A headlamp sits in the flat front of a small robot that wades through 305 mm of water, and the joint round its window frame must stay dry. The robot's face has a lamp opening of 30 × 18 mm with 3 mm corners. A rigid frame of 41 × 25.6 mm with 4 mm corners lies over it, centred, and is drawn down by eight M1.6 screws: from the centre, at x ±17.6 with y −9, 0 and 9, and at x 0 with y ±10.7. The frame may stand 0.4 mm off the face, and 300 seals are needed a year.

The water's pressure is only 1000 × 9.81 × 0.305 = 3.0 kPa, so a flat seal with light, even squeeze is enough. I cut it by laser from 0.5 mm silicone sheet, which needs no tool at 300 a year. In the 0.4 mm gap it closes by a fifth.

The outline follows the frame, so that no ledge collects dirt, and the inside follows the lamp opening, so that nothing shades the light. The eight holes are 1.8 mm across and clear the M1.6 screws.

The narrowest places are at the two middle screws above and below the lamp. There 10.7 − 0.9 − 9 = 0.8 mm of sheet remains toward the opening and 1.2 mm toward the outside. The screws themselves clamp it there, and their threads are sealed with compound.

The part in CadQuery (millimetres):

```python
"""Lamp gasket."""

import cadquery as cq

LAMP_BEZEL = (41, 25.6, 4)
LAMP_BEZEL_SCREWS = [(u, v) for u in (-17.6, 17.6) for v in (-9, 0, 9)] + [(0, -10.7), (0, 10.7)]
SHEET_T = 0.5
CLEARANCE = {1.6: 1.8, 2: 2.4, 2.5: 2.9, 3: 3.4, 4: 4.5, 5: 5.5}


def oblong(w, h, r):
    """A sheet with rounded corners, standing on the XY plane."""
    return cq.Workplane("XY").rect(w, h).extrude(SHEET_T).edges("|Z").fillet(r)


gasket = (
    oblong(*LAMP_BEZEL)
    .cut(oblong(30, 18, 3))
    .faces(">Z")
    .workplane(origin=(0, 0, SHEET_T))
    .pushPoints(LAMP_BEZEL_SCREWS)
    .hole(CLEARANCE[1.6])
)

result = gasket
```
